Gauges and valves bolt to the small end of a vacuum adapter, and this flange gives their O-ring a face to seal on. Taking that face as datum, the mating flange is 80 mm across and 8 mm thick, has four 10 mm holes for M8 × 30 bolts on 60 mm, and carries an O-ring that presses between 34 and 44 mm diameter, while the adapter's stainless tube, 26.9 mm outside and 23.9 mm in the bore, comes from behind on the same axis and ends square 4 mm short of the face. At 100 a year, each must carry 100 N across the axis, 100 mm beyond the face, and stay leak-tight at 1e-8 mbar and through bakes at 150 °C.

The face has to stay flat after the tube is fixed, so the joint decides the thickness. The tube ends 4 mm behind the face. An 8 mm plate puts a weld there in its middle plane, where shrinkage has little tendency to dish it. It also suits the 30 mm bolts.

The tube enters a 27.1 mm socket, 4 mm deep, and is welded from inside the 23.9 mm bore, so the gap round it opens to the air and traps no gas in the vacuum. At the seam the moment is 100 × 104 = 10,400 N·mm. That puts 18 N/mm on the 4 mm lip, or 4.5 MPa in shear.

I turn it from 304 bar, which welds to the tube and needs no dies. Turning the face leaves circular marks that do not cross the O-ring. With 0.3 mm chamfers at the bore and the four 10 mm holes, the face is unbroken from 24.5 to 49.4 mm, wider than the ring's band.

CAD program (FreeCAD, mm):

```python
"""VF flange."""

import math

import FreeCAD as App
import Part
from FreeCAD import Vector

RIM_CHAMFER = 0.5
HOLE_CHAMFER = 0.3
TUBE_D = 26.9
BORE = 23.9
SOCKET_D = TUBE_D + 0.2  # takes the pipe as drawn; backing argon and test helium reach the weld root through the gap
SEAM_DEPTH = 4  # from the bolting face: clear of the bore's mouth, and in the flange's middle plane
VF_D = 80
VF_THICK = 8
VF_BOLT_CIRCLE = 60
VF_HOLES = 4
VF_HOLE_D = 10
VF_SOCKET_DEPTH = VF_THICK - SEAM_DEPTH


def bolt_pattern(circle, count):
    """Bolt holes straddle the flange's own centre lines."""
    angles = [math.radians((180 + 360 * i) / count) for i in range(count)]
    return [Vector(circle / 2 * math.cos(a), circle / 2 * math.sin(a), 0) for a in angles]


d = VF_D
thick = VF_THICK
socket_depth = VF_SOCKET_DEPTH
bolt_circle = VF_BOLT_CIRCLE
holes = VF_HOLES
hole_d = VF_HOLE_D

flange = Part.makeCylinder(d / 2, thick)
rim = [e for e in flange.Edges if isinstance(e.Curve, Part.Circle)]
flange = flange.makeChamfer(RIM_CHAMFER, rim)

for p in bolt_pattern(bolt_circle, holes):
    flange = flange.cut(Part.makeCylinder(hole_d / 2, thick, p))
flange = flange.cut(Part.makeCylinder(BORE / 2, thick))
flange = flange.cut(Part.makeCylinder(SOCKET_D / 2, socket_depth, Vector(0, 0, thick - socket_depth)))

# mouths of the holes, bore and socket in the two outer faces
mouths = [
    e
    for e in flange.Edges
    if isinstance(e.Curve, Part.Circle)
    and e.Curve.Radius < bolt_circle / 2
    and min(abs(e.Curve.Center.z), abs(e.Curve.Center.z - thick)) < 1e-4
]
flange = flange.makeChamfer(HOLE_CHAMFER, mouths)

result = flange
Part.show(result)
```
